A display music cylinder is turned through a spur gear on the end of its axle. The gear is in view beside the cylinder, which is polished brass.

- It meshes with a gear of module 1.5, 72 teeth, 20° pressure angle and 16 mm face, at 108.4 mm centres. Both turn at the same speed, 5 rpm.
- The stainless axle end is 10.04 mm in diameter and ends at a 12 mm shoulder. The mating gear's inner face is level with that shoulder.
- Outward from the shoulder, a fixed plate stands at 21 mm. Inward, a bearing bracket stands at 3 mm.
- If the machine jams, up to 10 N m reaches this gear before a clutch slips.
- About 36 minutes of running a day, in air that is sometimes damp.
- Quantity: three a year.

Equal speeds fix 72 teeth of module 1.5, so the gear is 108 mm on the pitch circle and 111 mm outside. I match the mate's 16 mm face. That leaves 5 mm to the fixed plate.

A jam puts 10 N m / 54 mm = 185 N on a tooth. With a form factor of 0.43 the root sees 185 / (16 × 1.5 × 0.43) = 18 MPa, which free-cutting brass C360 carries easily. It also matches the cylinder and resists damp.

The blank is turned, its bore reamed to 10 mm, and the teeth hobbed. Each tooth is 0.075 mm thin for backlash. The gear is pressed on the axle. At a friction of 0.12 the fit needs 33 MPa to hold 10 N m, and 0.04 mm of interference gives more. So the gear stays a plain disc, with no hub or set screw in view.

The part in CadQuery (millimetres):

```python
"""Cylinder gear."""

import math
import cadquery as cq


def polar(radius, angle):
    return (radius * math.cos(math.radians(angle)), radius * math.sin(math.radians(angle)))


FINE = 1.5
FACE = 16
CYLINDER_TEETH = 72


def toothed(module, teeth, thin=0.05):
    """An involute spur wheel of 20 degrees, with a tooth on +x; each tooth is thinner by that share of a module."""
    pitch = module * teeth / 2
    base, root, tip, blend = pitch * math.cos(math.radians(20)), pitch - 1.25 * module, pitch + module, 0.3 * module
    roll = lambda r: math.sqrt(max(r * r / base**2 - 1, 0)) - math.acos(min(base / r, 1))
    half = lambda r: math.degrees((math.pi / 2 - thin) / teeth + roll(pitch) - roll(r))
    low = root + blend
    foot = half(low) + math.degrees(blend / root)
    flank = [(root, foot), (root + 0.3 * blend, half(low) + 0.3 * (foot - half(low))), (low, half(low))]
    flank += [(r, half(r)) for r in ((low + pitch) / 2, pitch, (pitch + tip) / 2, tip)]
    tooth = [(r, -a) for r, a in flank] + [(tip, 0)] + flank[::-1] + [(root, 180 / teeth), (root, 360 / teeth - foot)]
    wheel = cq.Workplane("XY").moveTo(*polar(*tooth[0]))
    for k in range(teeth):
        points = [polar(r, a + 360 * k / teeth) for r, a in tooth]
        for i in range(1, len(points), 2):
            wheel = wheel.threePointArc(points[i], points[i + 1])
    return wheel.close()


def spur(module, teeth, bore, face=FACE):
    """The wheel with its bore."""
    wheel = toothed(module, teeth).extrude(face)
    return wheel.faces(">Z").workplane(origin=(0, 0, face)).hole(bore)


result = spur(FINE, CYLINDER_TEETH, 10)
```
